- Carries the pivoting pawl of a fall arrester. In normal work the carriage hangs on it; in a catch it takes the blow.
- Datum: pawl pivot; x across, heights from the pivot, depths from the carriage plate's back.
- Carriage plate at depth 0, column at 70, with its face up to 2 mm out of true.
- Pawl: 40 wide, on a 25 mm pin at depth 44; it sweeps a radius of 146 below the pin. The pin must be kept from turning and sliding.
- Two crush tubes, 35 across, stand on this part at x = ±85, depth 36. An M16 guide screw runs up through each.
- An M12x1 sensor looks up at the pawl's foot from below, at x = 0, depth 18.
- Load: 8.5 kN in use, 90 kN in a catch, half on each tube.
- 60 a year.

The load comes up through the pin and goes out to the tubes on either side, so the part is a bar with two cheeks, in one piece. A weld at the foot of the cheeks would sit where the blow bends most. It is flame-cut from 60 mm S355 plate, then bored, drilled and tapped. In depth that leaves 10 mm to the column.

The cheeks are 32 thick and stand 44 apart, 2 mm clear of the pawl on each side. The bar's top lies 150 below the pin, 4 mm under the pawl's sweep.

In a catch each tube presses with 45 kN, 47 mm outside the cheek's middle: 2.1 kN m. The bar is 40 high. With the sensor's hole taken out, its middle sees 165 MPa, under half of S355's yield.

Each tube stands in a pocket 36 across and 4 deep, which keeps its foot in place as it folds. An 8 mm cross hole in each cheek takes a pin that locks the pivot.

The part in FreeCAD (millimetres):

```python
"""Pawl slide. Carries the pawl. y points up, from 0 on top of its bar to the pivot at 150; z runs from 0 on the column side to 60 at the carriage plate. It lies against the carriage plate, and the carriage stands on it by the crush tubes."""

import math
import FreeCAD as App
import Part
from FreeCAD import Vector

BEAM_H = 160
DECK_T = 8
SEAT_T = 25
BUSH_PROUD = 2
RING_H = 80
RING_PILOT = 3
TABLE_T = 25
DECK_Z = BEAM_H + DECK_T
SEAT_Z = DECK_Z + BUSH_PROUD
SEAT_TOP = SEAT_Z + SEAT_T
RING_Z = SEAT_TOP - RING_PILOT
TABLE_Z = RING_Z + RING_H - RING_PILOT
FOOT_Z = TABLE_Z + TABLE_T
FOOT_T = 22
COLUMN_D = 300
COLUMN_L = 5600
RAIL_W = 40
TOP_T = 20
COLUMN_Z = FOOT_Z + FOOT_T
TOP_Z = COLUMN_Z + COLUMN_L
FACE_Y = -COLUMN_D / 2
COLUMN_RAIL_Y = FACE_Y + RAIL_W / 2
CHAIN_PITCH = 25.4
FRONT_LINKS = 170
SPROCKET_TEETH = 17
SPROCKET_R = CHAIN_PITCH / 2 / math.sin(math.pi / SPROCKET_TEETH)
HOIST_Y = -115
OUTPUT_H = 260
HOIST_Z = TOP_Z + TOP_T
SPROCKET_Z = HOIST_Z + OUTPUT_H
CHAIN_Y = HOIST_Y - SPROCKET_R
CHAIN_END_Z = SPROCKET_Z - FRONT_LINKS * CHAIN_PITCH
ROLLER_OUT = 90
BOOM_Z = 1290
CARRIAGE_Y = COLUMN_RAIL_Y - ROLLER_OUT
HANGER_RISE = 62
YOKE_RISE = 62
PIVOT_OFFSET = 8
PIVOT_HOLE = 25
COTTER_D = 8
COTTER_X = 42
PAWL_T = 40
PAWL_R = 146
SLIDE_T, SLIDE_BAR, SLIDE_GAP, CHEEK_W, CHEEK_RISE = 60, 40, 2, 32, 25
CRUSH_X = 85
POCKET_D = 36
POCKET = 4
BUFFER_W = 46
SLACK_D = 12
SLACK_OUT = 18
YOKE_Z = CHAIN_END_Z - HANGER_RISE - BOOM_Z
PIVOT_Y, PIVOT_Z = CHAIN_Y + PIVOT_OFFSET, YOKE_Z - YOKE_RISE
CHEEK_X = PAWL_T / 2 + SLIDE_GAP
PIVOT_L = 2 * (CHEEK_X + CHEEK_W)
BAR_Z = PIVOT_Z - PAWL_R - 2 * SLIDE_GAP
CLEAR = {5: 5.5, 6: 6.6, 8: 9, 10: 11, 12: 13.5, 16: 17.5, 20: 22}
UP, FRONT, RIGHT = Vector(0, 0, 1), Vector(0, -1, 0), Vector(1, 0, 0)


def field(x0, x1, y0, y1):
    return Part.makeBox(abs(x1 - x0), abs(y1 - y0), SLIDE_T, Vector(min(x0, x1), min(y0, y1), 0))


def bore(d, start, way, length):
    return Part.makeCylinder(d / 2, length, Vector(*start), way)


rise, back = PIVOT_Z - BAR_Z, CARRIAGE_Y + SLIDE_T
bar = field(-CRUSH_X - BUFFER_W / 2, CRUSH_X + BUFFER_W / 2, -SLIDE_BAR, 0)
cheeks = [field(k * CHEEK_X, k * PIVOT_L / 2, 0, rise + CHEEK_RISE) for k in (-1, 1)]
body = bar.multiFuse(cheeks).removeSplitter().Solids[0]
body = body.makeFillet(4, [e for e in body.Edges if e.BoundBox.ZLength > SLIDE_T / 2])

bores = [
    bore(PIVOT_HOLE, (-PIVOT_L / 2, rise, back - PIVOT_Y), RIGHT, PIVOT_L),
    bore(SLACK_D, (0, 0, SLIDE_T - SLACK_OUT), FRONT, SLIDE_BAR),
]
for k in (-1, 1):
    bores.append(bore(COTTER_D, (k * COTTER_X, rise, 0), UP, SLIDE_T))
    bores.append(bore(POCKET_D, (k * CRUSH_X, 0, back - CHAIN_Y), FRONT, POCKET))
    bores.append(bore(CLEAR[16], (k * CRUSH_X, 0, back - CHAIN_Y), FRONT, SLIDE_BAR))
for b in bores:
    body = body.cut(b)

result = body.removeSplitter()
Part.show(result)
```
